The body of a robot's wrist joins its bending drive to its rotating tool module. Origin: the bending axis (y) where it crosses the tool axis; the tool looks along -x.

It swings ±125° between fork arms 52 mm apart. The bending gear's output ends at y = -17: 30 across, six M2.5 threads on a 19 mm circle, an 8 mm pin 3.3 long. Round it stands a fixed 40 mm housing that needs a 47 x 4 lip seal at the body's side.

The tool module has a 39 mm barrel from x = -55.5 to -27, a 43 mm collar that bears at -55.5, four conical seats at x = -48.65, 45° off the vertical, and a 2 mm key slot at x = -30 on the -y side. Its motor, 25 square, runs back to x = 17.5 with its glands, and its two leads turn toward the cover within x = 26.

A cover with a 53.94 mm spigot, 2 long, closes the +y side at y = 21 and holds the opposite bearing. Its four M2.5 screws stand at x = -36.5, z = ±17 and at x = 21.5, z = ±21.5. Peak torques: 8.3 N m bending, 3.3 N m tool. Splashes. 150 a year.

Two bores at right angles have to stay true to each other, so the body is one piece, milled from 6061-T6. At 150 a year that needs no casting tools.

It is 50 mm wide, 1 mm clear of each fork arm, with a round back of 36.3 mm radius to swing. A 54 mm room is milled in from the cover's side down to y = -13.5, where the motor still has 1 mm under it. The floor left is 3.5 mm thick. It takes the gear's pin in a reamed hole and six countersunk M2.5 screws from inside, each loaded with 8.3 / (6 x 0.0095) = 146 N at peak.

In front, a 48 mm boss carries the 39 mm bore, with 4.5 mm of wall for four M3 cone-point screws. These stand at x = -48.5, 0.15 mm behind the module's seats, so tightening them draws the collar onto the boss. A 2 mm dowel in the side wall takes the key slot. Two flats leave the boss 2.5 mm thick at top and bottom.

CAD program (build123d, mm):

```python
"""Wrist body."""

import math
from functools import cache
from typing import NamedTuple
from build123d import *

UP = (0, 0, 1)
AFT = (1, 0, 0)
LEFT = (0, -1, 0)
RIGHT = (0, 1, 0)
BELOW = (Align.CENTER, Align.CENTER, Align.MAX)
CUT = Mode.SUBTRACT


def polar(radius, angle, centre=(0, 0)):
    return centre[0] + radius * math.cos(math.radians(angle)), centre[1] + radius * math.sin(math.radians(angle))


def bolt_circle(d, count, start=0, centre=(0, 0)):
    return [polar(d / 2, start + 360 * k / count, centre) for k in range(count)]


def pairs(*points):
    """Each point, and its twin across the first axis."""
    return [(a, side * b) for a, b in points for side in (1, -1)]


def at_y(y, points):
    return [(x, y, z) for x, z in points]


def plane_y(y):
    """The sketch plane (x, z) at y; extrusions from it run toward -y."""
    return Plane.XZ.offset(-y)


def facing(origin, z_dir, x_dir=None):
    return Plane(origin, x_dir=x_dir, z_dir=z_dir).location


PITCH = {2: 0.4, 2.5: 0.45, 3: 0.5, 4: 0.7, 5: 0.8, 12: 1}
CLEARANCE = {2: 2.3, 2.5: 2.9, 3: 3.4, 4: 4.5, 5: 5.5, 8: 9}
GRIP = 0.02
MARK_WIDTH = 1.6  # each axis has a pair of zero marks, one on each link
CENTRING = (8, 3.3)


class Holes(NamedTuple):
    """A pattern of equal holes that start at the spots and run along into."""
    kind: str
    spots: list
    into: tuple
    d: float
    depth: float
    through: bool = False
    head: tuple = None  # counterbore: diameter, depth
    lead: float = 0  # lead-in chamfer or countersink, a side


def cleared(spots, into, screw, depth, **more):
    return Holes("drill", spots, into, CLEARANCE[screw], depth, through=True, **more)


def tapped(spots, into, d, depth, **more):
    return Holes("tap", spots, into, d, depth, **more)


def reamed(spots, into, d, depth, **more):
    return Holes("ream", spots, into, d, depth, **more)


def bored(spot, into, d, depth, lead=0.5, **more):
    return Holes("bore", [spot], into, d, depth, lead=lead, **more)


def pocket(spot, into, d, depth, **more):
    return Holes("pocket", [spot], into, d, depth, **more)


def drill(patterns):
    """Cuts hole patterns into the part that is being built."""
    for h in patterns:
        with Locations(*[facing(spot, -Vector(h.into)) for spot in h.spots]):
            Cylinder(h.d / 2, h.depth, align=BELOW, mode=CUT)
            if h.kind == "tap" and not h.through:
                Cylinder((h.d - PITCH[h.d]) / 2, h.depth + 2 * PITCH[h.d], align=BELOW, mode=CUT)
            if h.kind == "ream" and not h.through:
                Cylinder(h.d / 2 - 0.1, h.depth + 0.6, align=BELOW, mode=CUT)
            if h.head:
                Cylinder(h.head[0] / 2, h.head[1], align=BELOW, mode=CUT)
            if h.lead:
                Cone(h.d / 2, h.d / 2 + h.lead, h.lead, align=BELOW, mode=CUT)


class Notch(NamedTuple):
    """A notch in an edge: it is sunk into the face that looks along out, and runs along into."""
    spot: tuple
    out: tuple
    into: tuple
    depth: float
    length: float
    width: float = MARK_WIDTH


def notch(notches):
    """Cuts notches into the part that is being built."""
    for n in notches:
        with BuildSketch() as slot:
            SlotOverall(2 * n.depth, n.width)
        extrude(facing(n.spot, n.into, n.out) * slot.sketch, amount=n.length, dir=n.into, mode=CUT)


FLAT_BODY = 40
FLAT_DEPTH = 14
FLAT_OUTPUT = 30
FLAT_OUTPUT_PCD = 19


class CupSet(NamedTuple):
    """Component set with the joint that is built round it: the circular spline seats on z = 0, the cup hangs below, the input comes from above."""
    name: str
    ratio: int
    spline: tuple  # outside, width, bolt circle, screws, thread
    teeth: float  # pitch diameter
    cup: float  # depth
    boss: tuple  # outside, thickness, bore, bolt circle, thread
    hub: tuple  # of the wave generator: outside, height over the spline, bore, set screw
    rollers: tuple  # crossed roller bearing: bore, outside, width, rollers' circle, roller
    nut: tuple  # the ring nut that clamps its outer ring: thread, room, bore, spanner holes
    case: float
    room: float
    collar: tuple  # of the output hub: diameter, thickness
    disc: float  # under the heads of the flexspline's screws
    dowel_circle: float = 0  # two dowels key the flexspline to the hub

    @property
    def bearing_top(self):
        return -self.cup - self.collar[1]

    @property
    def bearing_low(self):
        return self.bearing_top - self.rollers[2]

    @property
    def end(self):
        return self.bearing_low - self.nut[1]

    @property
    def spline_screws(self):
        return bolt_circle(self.spline[2], self.spline[3])

    @property
    def bolts(self):
        return bolt_circle(self.boss[3], 6)

    @property
    def dowels(self):
        return bolt_circle(self.dowel_circle, 2, 30) if self.dowel_circle else []

    @property
    def stack_screws(self):
        """Two opposite places on the spline's bolt circle; the wrist does not use them."""
        return bolt_circle(self.spline[2], 2)

    @property
    def cheek_screws(self):
        return [spot for spot in self.spline_screws if abs(spot[1]) > 1]


GEAR_6 = CupSet("strain wave reducer, cup component set 8, 50 to 1, 1.8 N m", 50, (30, 4, 25.5, 6, 2), 20.32, 15, (12.5, 1.7, 5, 9, 2), (8.3, 3.1, 3, 2), (20, 36, 8, 27.7, 3), (38, 5.5, 31.4, 1.5), 39, 21.6, (23, 2), 1)
SEAL_5 = (40, 47, 4)
COUNTERSINK = (2.24 * 2.5 - CLEARANCE[2.5]) / 2 + 0.05  # for ISO 10642 M2.5
FORE_SEAM = 31
WRIST_HALF, WRIST_HEIGHT, WRIST_FRONT, WRIST_CHAMFER, WRIST_EDGE = 25, 36.3, 45.8, (31.5, 22.5), 0.8  # the chamfer runs from x at the top to z at the front
WRIST_BOSS, WRIST_BOSS_FLAT, WRIST_BOSS_END, WRIST_BOSS_BLEND = 48, 22, 55.5, 1.5
WRIST_COVER_SEAT = 21
WRIST_COVER_INSET = 2
WRIST_COVER_SCREWS = pairs((-36.5, 17), (21.5, 21.5))
WRIST_ROOM = 54
WRIST_FLOOR = -13.5
LOCK_X = 48.5
LOCK_ANGLES = (45, 135, 225, 315)
KEY_X = 30
WRIST_MARKS = [Notch((0, -WRIST_HALF, WRIST_HEIGHT), UP, RIGHT, 1.1, 4.5)]  # zero mark of the bending axis; its twin is on the fork arm
J5_OUTPUT_Y = FLAT_DEPTH - FORE_SEAM
WRIST_HOLES = [pocket((0, -WRIST_HALF, 0), RIGHT, SEAL_5[1], SEAL_5[2], lead=0.5),
               pocket((0, -WRIST_HALF, 0), RIGHT, FLAT_BODY + 2, WRIST_HALF + J5_OUTPUT_Y - 0.8),
               pocket((0, -WRIST_HALF, 0), RIGHT, FLAT_OUTPUT + 0.5, WRIST_HALF + J5_OUTPUT_Y),
               reamed([(0, WRIST_FLOOR, 0)], LEFT, CENTRING[0], WRIST_FLOOR - J5_OUTPUT_Y, through=True),
               tapped(at_y(WRIST_COVER_SEAT, WRIST_COVER_SCREWS), LEFT, 2.5, 5.5),
               bored((-WRIST_BOSS_END, 0, 0), AFT, GEAR_6.case, 32)]
WRIST_JIG_HOLES = [cleared(at_y(WRIST_FLOOR, bolt_circle(FLAT_OUTPUT_PCD, 6)), LEFT, 2.5, WRIST_FLOOR - J5_OUTPUT_Y, lead=COUNTERSINK),
                   *[tapped([(-LOCK_X, *polar(WRIST_BOSS / 2, a))], (0, *polar(-1, a)), 3, 4.6, through=True) for a in LOCK_ANGLES],
                   reamed([(-KEY_X, -WRIST_HALF, 0)], RIGHT, 2 - GRIP, WRIST_HALF - GEAR_6.case / 2 + 0.1, through=True)]


@cache
def wrist_outline(inset=0.0, front_inset=0.0):
    x, z = WRIST_CHAMFER
    high, front, ease = WRIST_HEIGHT - inset, WRIST_FRONT - inset - front_inset, 0.41 * inset
    with BuildSketch() as outline:
        with BuildLine():
            back = ThreePointArc((0, -high), (high, 0), (0, high))
            Polyline(back @ 1, (ease - x, high), (-front, z - ease + front_inset), (-front, ease - z - front_inset), (ease - x, -high), back @ 0)
        make_face()
        fillet([v for v in outline.vertices() if abs(v.X + x - ease) < 0.01], 12 - inset)
        if inset:
            fillet(outline.vertices().group_by(Axis.X)[0], 5.2)
    return outline.sketch


def wrist_boss():
    """Round with two flats, and blended into the wrist's front."""
    radius, foot = WRIST_BOSS / 2, WRIST_FRONT + WRIST_BOSS_BLEND
    with BuildPart() as boss:
        with BuildSketch():
            with BuildLine():
                blend = TangentArc((-foot, radius), (-WRIST_FRONT, radius + WRIST_BOSS_BLEND), tangent=(1, 0))
                Polyline(blend @ 1, (-WRIST_FRONT, 0), (-WRIST_BOSS_END, 0), (-WRIST_BOSS_END, radius), blend @ 0)
            make_face()
        revolve(axis=Axis.X)
        Box(4 * WRIST_BOSS, WRIST_BOSS + 0.2, 2 * WRIST_BOSS_FLAT, mode=Mode.INTERSECT)
    return boss.part


with BuildPart() as wrist:
    extrude(Plane.XZ * wrist_outline(), amount=WRIST_HALF, both=True)
    chamfer(wrist.edges().group_by(Axis.Y)[0] + wrist.edges().group_by(Axis.Y)[-1], WRIST_EDGE)
    add(wrist_boss())
    extrude(plane_y(WRIST_HALF) * wrist_outline(WRIST_COVER_INSET - 0.2, 2), amount=WRIST_HALF - WRIST_COVER_SEAT, dir=LEFT, mode=CUT)
    with BuildSketch(plane_y(WRIST_COVER_SEAT)):
        Circle(WRIST_ROOM / 2)
        with Locations((-14, 0)):
            RectangleRounded(28, 36, 5.2)
    extrude(amount=WRIST_COVER_SEAT - WRIST_FLOOR, mode=CUT)
    drill(WRIST_HOLES + WRIST_JIG_HOLES)
    notch(WRIST_MARKS)

result = wrist.part
```
